A small servo motor bolts to its machine through this bracket, which also carries the front bearing and shaft seal. Datums are the shaft axis and the mounting face. Angles and positions are seen from the shaft's output end, counterclockwise from x, which points away from the motor's cables. The machine takes a 40 mm square flange, a 30 h7 pilot 2.5 mm high and two M4 cap screws at 45° and 225° on a 46 mm circle, with their 7 mm heads behind the flange. The bearing is 19 mm outside and 6 mm wide, and starts 1.5 mm behind the face. A 31 mm plate clamps it from behind with three M2 screws on a 24 mm circle. The seal, 20 x 3 mm, ends flush with the pilot and comes out forward over a 14 mm collar. The motor's frame, with a 35 H7 bore, meets the bracket 7.5 mm back. Two M3 screws at 135° and 315° reach 4.5 mm past that joint, and a 1.5 mm pin reaches 4 mm past it at (-17.8, 11.4). The bearing load is 123 N radial and 39 N axial. Yearly need: 20,000.

At 20,000 a year a die casting in A380 pays, with the locating faces turned afterwards. I part it at the mounting face, with 1° of draft outside and 0.2 to 0.9 mm of stock on the turned faces.

The bearing seat is 5.85 mm deep, so the ring stands 0.15 mm proud and the plate clamps the ring, not the casting. A lip 1 mm thick with a 16.6 mm hole separates bearing and seal. It stops both, and it clears the 14 mm collar.

The rear spigot is 34.99 mm across and 1.5 mm high, for 0.01 to 0.05 mm of play in the frame. The two mounting ears are 5 mm thick, with the corners relieved behind them for the screw heads. The other two corners keep the full 7.5 mm for the M3 threads. Pockets between the three M2 bosses end 2.2 mm behind the mounting face, which leaves 4.7 mm of metal up to the front of the pilot.

CAD program (build123d, mm):

```python
"""Front bracket."""

import math
from build123d import *

FLANGE = 40
CORNER_R = 1
BOLT_CIRCLE = 46
MOUNT_HOLE = 4.5
MOUNT_ANGLES = (45, 225)
TIE_ANGLES = (135, 315)
RELIEF_R = 3.7  # room for an M4 cap head
RELIEF_EDGE_R = 2.2
PILOT_D, PILOT_H = 30, 2.5  # the standard pilot
DRAFT, CORE_DRAFT = 1, 3  # outside and inside of castings
STOCK = 0.4  # machining stock on castings
LEAD = 0.3  # lead-in chamfers
REGISTER_PLAY = 0.01  # H7/g6 between frame and brackets, which keeps both bearings in line
FRONT_BEARING = (8, 19, 6, 11.5, 12)
SEAL_OD = 20
SEAL_W = 3
FRONT_L, EAR_T = 7.5, 5
FRONT_SPIGOT_D, FRONT_SPIGOT_ID, FRONT_SPIGOT_H = 35, 32.6, 1.5
SEAL_STOP_D = 16.6  # wider than the collar, so the bracket comes off over it
POCKET_RADII, POCKET_FLOOR, RIB_W = (11.4, 15.6), 2.2, 5
RETAINER_CIRCLE, RETAINER_ANGLES, RETAINER_SCREW_L = 24, (0, 120, 240), 5
BEARING_PROUD = 0.15  # the outer ring stands out of its seat, so the retainer clamps even the narrowest one
SPRING_PIN_POINT, SPRING_PIN_DEPTH = (-17.8, 11.4), 4.3  # a pin across each joint face clocks the bracket and carries earth
SPRING_PIN_D = 1.5
FRAME_Z = -FRONT_L
BEARING_SHOULDER_Z = FRAME_Z + FRONT_BEARING[2]
RETAINER_FACE_Z = FRAME_Z + BEARING_PROUD
RETAINER_THREAD = RETAINER_SCREW_L
UP = (Align.CENTER, Align.CENTER, Align.MIN)


def polar(r, angle):
    return (r * math.cos(math.radians(angle)), r * math.sin(math.radians(angle)))


def swung(point, angle):
    """A point of the plane, turned about the origin."""
    c, s = polar(1, angle)
    return (point[0] * c - point[1] * s, point[0] * s + point[1] * c)


def lean(depth, angle=DRAFT):
    return depth * math.tan(math.radians(angle))


MOUNT_POINTS = [polar(BOLT_CIRCLE / 2, a) for a in MOUNT_ANGLES]
TIE_POINTS = [polar(BOLT_CIRCLE / 2, a) for a in TIE_ANGLES]
RETAINER_POINTS = [polar(RETAINER_CIRCLE / 2, a) for a in RETAINER_ANGLES]


def outline(corners, plane=Plane.XY):
    """A closed outline through (x, y) or (x, y, corner radius)."""
    with BuildSketch() as flat:
        Polygon(*[c[:2] for c in corners], align=None)
        for c in corners:
            if len(c) > 2 and c[2]:
                fillet(flat.vertices().sort_by_distance((c[0], c[1], 0))[0], c[2])
    face = flat.sketch.face()
    return plane * (face if face.normal_at().Z > 0 else -face)


def half_section(corners):
    """An outline of (radius, z) to revolve about z."""
    return outline(corners, Plane.XZ)


def housing_corners(reliefs, inset=0):
    """The square housing section, with the corners at these angles relieved for a screw head."""
    half, wall = FLANGE / 2 - inset, polar(BOLT_CIRCLE / 2, 45)[0] - RELIEF_R - inset
    relieved = [(half, wall, RELIEF_EDGE_R - inset), (wall, wall, RELIEF_R + inset), (wall, half, RELIEF_EDGE_R - inset)]
    return [(*swung(c, a - 45), c[2]) for a in (45, 135, 225, 315) for c in (relieved if a in reliefs else [(half, half, CORNER_R - inset)])]


def housing_section(reliefs, z=0, below_parting=0):
    return outline(housing_corners(reliefs, lean(below_parting)), Plane.XY.offset(z))


def front_casting():
    """Die casting, parted at the mounting face."""
    back, tip = FRAME_Z - STOCK, FRAME_Z - FRONT_SPIGOT_H - STOCK
    pilot, spigot, inside = PILOT_D / 2 + STOCK, FRONT_SPIGOT_D / 2 + STOCK, FRONT_SPIGOT_ID / 2 - STOCK
    seat, mouth, seal = ((d - STOCK) / 2 for d in (FRONT_BEARING[1], SEAL_STOP_D, SEAL_OD))
    step = BEARING_SHOULDER_Z - STOCK
    with BuildPart() as casting:
        extrude(housing_section((), STOCK), amount=-(EAR_T + STOCK), taper=DRAFT)
        extrude(housing_section(MOUNT_ANGLES, -EAR_T, EAR_T + STOCK), amount=back + EAR_T, taper=DRAFT)
        with Locations((0, 0, STOCK)):
            Cone(pilot + lean(PILOT_H, CORE_DRAFT), pilot, PILOT_H, align=UP)
        flare = lean(FRONT_SPIGOT_H, CORE_DRAFT)
        revolve(half_section([(inside - flare, back), (inside, tip), (spigot, tip), (spigot + flare, back)]), Axis.Z)
        revolve(half_section([(0, back), (seat, back), (seat - lean(step - back, CORE_DRAFT), step), (mouth, step),
                              (mouth - lean(STOCK - step, CORE_DRAFT), STOCK), (seal - lean(PILOT_H, 2 * CORE_DRAFT), STOCK), (seal, PILOT_H + STOCK), (0, PILOT_H + STOCK)]),
                Axis.Z, mode=Mode.SUBTRACT)
        with BuildSketch(Plane.XY.offset(back)) as pockets:
            Circle(POCKET_RADII[1])
            Circle(POCKET_RADII[0], mode=Mode.SUBTRACT)
            with PolarLocations(RETAINER_CIRCLE / 2, len(RETAINER_ANGLES), start_angle=RETAINER_ANGLES[0]):
                Rectangle(2 * RIB_W, RIB_W, mode=Mode.SUBTRACT)
            fillet(pockets.vertices(), 1.4)
        extrude(amount=-POCKET_FLOOR - back, taper=CORE_DRAFT, mode=Mode.SUBTRACT)
        fillet(casting.edges().filter_by_position(Axis.Z, -POCKET_FLOOR - 0.01, -POCKET_FLOOR + 0.01).filter_by(lambda e: (e @ 0).length > POCKET_RADII[0]), 0.6)
    return casting.part


def front_turned():
    """Turned faces of the front bracket as (radius, z): seal seat, pilot and face; spigot; bearing seat."""
    pilot, spigot, tip = PILOT_D / 2, (FRONT_SPIGOT_D - REGISTER_PLAY) / 2, FRAME_Z - FRONT_SPIGOT_H
    seal, seat, stop = SEAL_OD / 2, FRONT_BEARING[1] / 2, SEAL_STOP_D / 2
    return dict(
        seal=[(seal + LEAD, PILOT_H), (seal, PILOT_H - LEAD), (seal, PILOT_H - SEAL_W), (stop, PILOT_H - SEAL_W)],
        pilot=[(pilot - LEAD, PILOT_H), (pilot, PILOT_H - LEAD), (pilot, 0), (FLANGE * 0.75, 0)],
        spigot=[(spigot - LEAD, tip), (spigot, tip + LEAD), (spigot, FRAME_Z), (FLANGE * 0.75, FRAME_Z)],
        bearing=[(FRONT_SPIGOT_ID / 2, tip), (FRONT_SPIGOT_ID / 2, RETAINER_FACE_Z), (seat + LEAD, RETAINER_FACE_Z), (seat, RETAINER_FACE_Z + LEAD),
                 (seat, BEARING_SHOULDER_Z), (stop, BEARING_SHOULDER_Z)])


casting, faces = front_casting(), front_turned()
with BuildPart() as bracket:
    add(casting)
    revolve(half_section(faces["seal"][::-1] + faces["pilot"] + faces["spigot"][::-1] + faces["bearing"]), Axis.Z, mode=Mode.INTERSECT)
    with Locations(*MOUNT_POINTS):
        Hole(MOUNT_HOLE / 2)
    with Locations(*TIE_POINTS):
        Hole(3 / 2)  # M3
    with Locations(*[(*p, RETAINER_FACE_Z) for p in RETAINER_POINTS]):
        Cylinder(2 / 2, RETAINER_THREAD, align=UP, mode=Mode.SUBTRACT)  # M2, blind
    with Locations((*SPRING_PIN_POINT, FRAME_Z)):
        Cylinder(SPRING_PIN_D / 2, SPRING_PIN_DEPTH, align=UP, mode=Mode.SUBTRACT)

result = bracket.part
```
